A belt idler on a positioning axis needs a sliding anchor that sets the belt's tension and then stays put. The anchor lies behind an 8 mm aluminium web. The idler turns in front of the web on an M5 screw and a 10 mm sleeve, which passes a slot and stands on the anchor. Measured along the belt from the middle of the idler's range, a second slot, 4.5 mm wide, has its end centres at 16 and 32 mm on the motor's side. On the other side an end wall stands 22 mm away, and an M4 adjusting screw comes through it, 5 mm behind the web. The anchor must move 3 mm each way. A stalled motor can load the idler with 340 N, centred 17.5 mm in front of the anchor. The space is dry and covered; 900 are needed a year.

The anchor has to carry a tilting idler post, slide, and lock. A block of 6061-T6, 54 × 16 × 10 mm, does all three, and is milled from plate in two set-ups with the end hole drilled in a jig.

The load tilts the post with 340 N × 17.5 mm = 6 N m. The M5 thread runs through the full 10 mm, two diameters, so the screw can clamp the sleeve hard onto the flat face.

Two M4 threads at 19 and 29 mm lock the block through the second slot. At these places both screws keep 3 mm of travel each way, and two of them stop the block from turning.

The block reaches 18 mm toward the end wall. That gives the adjusting screw 10 mm of thread and still leaves 2.4 mm of metal between its drilled point and the M5 hole. At full take-up about 1 mm remains to the wall.

The part in CadQuery (millimetres):

```python
"""Tensioner."""

import cadquery as cq

PITCH = {4: 0.7}
TENSIONER = (-18, 36, -8, 8)
TENSIONER_T = 10
TENSIONER_SCREWS = (19, 29)


def tapped(at, m, thread):
    """Blind holes are drilled three pitches past the thread."""
    d = m - PITCH[m]
    depth = thread + 3 * PITCH[m]
    return (
        cq.Workplane("XY", origin=at)
        .polyline([
            (0, 0),
            (0, m / 2),
            (thread, m / 2),
            (thread, d / 2),
            (depth, d / 2),
            (depth + 0.3 * d, 0),
        ])
        .close()
        .revolve(360, (0, 0), (1, 0))
    )


x0, x1, y0, y1 = TENSIONER

tensioner = (
    cq.Workplane("XY")
    .moveTo((x0 + x1) / 2, (y0 + y1) / 2)
    .rect(x1 - x0, y1 - y0)
    .extrude(-TENSIONER_T)
    .edges("|Z")
    .fillet(2)
)

# axle
tensioner = tensioner.pushPoints([(0, 0)]).hole(5)

# locking screws
tensioner = tensioner.pushPoints([(u, 0) for u in TENSIONER_SCREWS]).hole(4)

# jack screw
tensioner = tensioner.cut(tapped((x0, 0, -TENSIONER_T / 2), 4, 10))

result = tensioner
```
